Coolant must not get in under the cable sockets on our motors. Each socket has a metal flange 30 mm square and 2 mm thick, with 3 mm corners, and stands on a milled aluminium pad. From the socket's centre, four M3 screws sit at ±11.5 mm both ways. The socket's tail, 18.4 mm across, drops through a 19 mm hole in the pad.

A second socket stands beside it, 32 mm from centre to centre, and has its own seal. The screws are 8 mm long and set in thread locker. The pad's wall is 4.7 mm thick at its thinnest screw holes, and there they must use its whole thread. The joint should reach IP65 and be opened only for repair. There are four sockets in a set, so 12,000 seals a year.

Both faces are flat and rigid, so a flat gasket does the job, with no groove to mill. NBR stands up to oily coolant, and a steel-rule die cuts it from sheet.

The outline follows the flange: 30 mm square with 3 mm corners, which leaves 2 mm to the next gasket. The middle hole is 19 mm, level with the pad's, so no rubber hangs over the opening. The screw holes are 3.2 mm. Between them and the middle hole the rubber is still 5.2 mm wide, and that ring seals the middle hole. The screw holes lie outside it and run right through the pad's wall, so the thread locker must fill their threads all round. A screw put in dry would let coolant into the motor.

The sheet is 1 mm thick. Squeezed by about a quarter, to 0.76 mm, it lets the 8 mm screws reach 5.2 mm into the pad, past the 4.7 mm wall. Sheet of 2 mm, squeezed alike, would stop them at 4.5 mm, short of it.

CAD program (build123d, mm):

```python
"""Socket gasket."""

import math
from build123d import *

SOCKET_GASKET = 1
SOCKET_FLANGE = 30
SOCKET_PITCH = 23
SOCKET_HOLE = 19
BOARD_HOLE = 3.2


def polar(r, angle):
    return r * math.cos(math.radians(angle)), r * math.sin(math.radians(angle))


def spun(points, angle):
    """Points (x, y) turned about the origin."""
    c, s = polar(1, angle)
    return [(x * c - y * s, x * s + y * c, *rest) for x, y, *rest in points]


def around(points, count, start=0):
    return [p for k in range(count) for p in spun(points, start + 360 * k / count)]


FLANGE_HOLES = around([(SOCKET_PITCH / 2, SOCKET_PITCH / 2)], 4)

with BuildPart() as gasket:
    with BuildSketch():
        RectangleRounded(SOCKET_FLANGE, SOCKET_FLANGE, 3)
        Circle(SOCKET_HOLE / 2, mode=Mode.SUBTRACT)
        with Locations(*FLANGE_HOLES):
            Circle(BOARD_HOLE / 2, mode=Mode.SUBTRACT)
    extrude(amount=SOCKET_GASKET)

result = gasket.part
```
